On each flank of a tracked robot, a part is needed that shields the hull lid and holds the outer ends of two belt roller axles, whose M5 studs stand at (±145.8, 148.9) in (y, z) millimetres and each bring up to 370 N. It lies on the flat lid at x = 119, which offers M5 threads at (±82, 140) and (±87, 113); a turning flipper arm begins at x = 131, and pulley flanges of 94 diameter turn at (±196.5, 57.5). Stair edges and rubble scrape it, it is hosed down, and 20 are made a year.

A flat part does the whole job, so I laser-cut it from 5 mm 6061. With nuts 4.7 high, the studs end at about x = 129, which leaves 2 to the flipper arm.

Two ears reach out to the roller studs. The bearing pressure there is only 370/(5 x 5) = 15 MPa, so the thickness serves knocks rather than the belt's load. All six screw and stud holes are 5.5 clearance holes, which the laser cuts in the same pass.

The outline narrows below the ears to stay clear of the pulley flanges. A 1.5 bevel round the outer edge lets rubble slide off instead of catching. A window of 84 x 32 in the middle takes out about 35 g.

The part in FreeCAD (millimetres):

```python
"""Side plate. Shield over the lid, with a window that saves weight and two notched ears for the roller axles.
Its x and y are the robot's y and z; its z = 0 lies on the lid, at the robot's x = 119, and z points outward."""

import math
import FreeCAD as App
import Part
from FreeCAD import Vector

ROLLER_Y = 143
ROLLER_Z = 150
ROLLER_ECCENTRIC = 3
ROLLER_THROW = -22  # from a roller's centre to its pivot, square to the belt's pull
SIDE_T = 5
SIDE_BEVEL = 1.5
THREADS = {2.5: (0.45, 2.05, 2.9), 3: (0.5, 2.5, 3.4), 4: (0.7, 3.3, 4.5), 5: (0.8, 4.2, 5.5), 6: (1, 5, 6.6), 8: (1.25, 6.8, 9), 16: (1.5, 14.5, 17),
           20: (1.5, 18.5, 21)}


def polar(r, angle, about=(0, 0)):
    return about[0] + r * math.cos(math.radians(angle)), about[1] + r * math.sin(math.radians(angle))


def both(points):
    """The points and their mirror images."""
    return [(s * x, y) for x, y in points for s in (1, -1)]


def symmetric(half):
    """An outline from its right half, listed from the bottom up."""
    return half + [(-p[0], *p[1:]) for p in reversed(half) if p[0]]


SIDE_SCREWS = both([(82, 140), (87, 113)])
ROLLER_PINS = both([polar(ROLLER_ECCENTRIC, ROLLER_THROW, (ROLLER_Y, ROLLER_Z))])


def drill(shape, points, d, start, end):
    return shape.cut([Part.makeCylinder(d / 2, end - start, Vector(x, y, start)) for x, y in points])


def clear(shape, points, m, start, end):
    return drill(shape, points, THREADS[m][2], start, end)


def outline(points):
    """A polygon; the third number rounds each corner."""
    corners = [Vector(x, y, 0) for x, y, r in points]
    arcs = []
    for i, corner in enumerate(corners):
        r = points[i][2]
        back = (corners[i - 1] - corner).normalize()
        ahead = (corners[(i + 1) % len(corners)] - corner).normalize()
        half_angle = back.getAngle(ahead) / 2
        setback = r / math.tan(half_angle)
        middle = corner + (back + ahead).normalize() * (r / math.sin(half_angle) - r)
        arcs.append((corner + back * setback, middle, corner + ahead * setback))
    edges = []
    for arc, following in zip(arcs, arcs[1:] + arcs[:1]):
        edges.append(Part.Arc(*arc).toShape())
        edges.append(Part.LineSegment(arc[2], following[0]).toShape())
    return Part.Face(Part.Wire(edges))


def pad(width, height, r, at=(0, 0)):
    x, y = at
    w, h = width / 2, height / 2
    return outline([(x - w, y - h, r), (x + w, y - h, r), (x + w, y + h, r), (x - w, y + h, r)])


plate = outline(symmetric([(56, 17, 12), (95, 50, 12), (97, 102, 6), (120, 103, 8), (159, 134, 10), (159, 164, 10), (147, 164, 3), (143, 160, 4), (139, 164, 3),
                           (130, 164, 8), (114, 150, 8)])).extrude(Vector(0, 0, SIDE_T))
plate = plate.makeChamfer(SIDE_BEVEL, [e for e in plate.Edges if e.CenterOfMass.z > SIDE_T - 0.01])
plate = plate.cut(pad(84, 32, 10, (0, 86)).extrude(Vector(0, 0, SIDE_T)))
plate = clear(plate, SIDE_SCREWS + ROLLER_PINS, 5, 0, SIDE_T)

result = plate
Part.show(result)
```
